- Job: keeps the soldered pins of a power board from touching a 48 V, 60 A lithium pack, also when the robot that carries them falls.
- Pack: its rear face is 128 mm wide and 120 mm high, in a painted aluminium case with edges rounded to 1.5 mm.
- Board: 166 × 64 mm, parallel to that face and 4 mm away, pins towards the pack. It is centred sideways; its lower edge lies 1 mm below the pack's.
- The sheet has to stay with the pack when the pack is taken out.
- The place is closed, dry and warm. A fault there could start a fire, so nothing in it may feed a flame.
- 100 a year.

Only 4 mm separate the board from the pack, and the pins stand in that gap, so the barrier has to be thin, stiff enough not to sag into the gap, and hard to burn. Flame-retardant polycarbonate, 1 mm thick, does that and leaves 3 mm of air for the pins.

The sheet is glued to the pack and travels with it, so no screw is needed near live parts. It is 130 mm wide, which covers the case and 1 mm more at each side; the glue stays on the flat of the face, inside the rounded edges. A sheet 120 mm wide would lie wholly on the flat, but leave 4 mm of the case bare at each side, where only the air gap insulates. The board has pins over these strips too, and in a fall they could touch the case.

It is 76 mm high and hangs 2 mm below the pack, because the board reaches 1 mm below it. At the top it covers 11 mm more than the board.

A plain rectangle with 4 mm corners is routed from sheet, without any tool of its own. A laser would char the polycarbonate's edge, and char conducts.

CAD program (OpenSCAD, mm):

```openscad
// Insulating sheet.

$fn = 96;

SHEET = [130, 76, 1];  // insulates the pack from the power board's pins, and stands out 1 mm at each side of it

module centred(width, height, radius = 0) {
    offset(r = radius)
        square([width - 2 * radius, height - 2 * radius], center = true);
}

linear_extrude(SHEET[2])
    centred(SHEET[0], SHEET[1], 4);
```
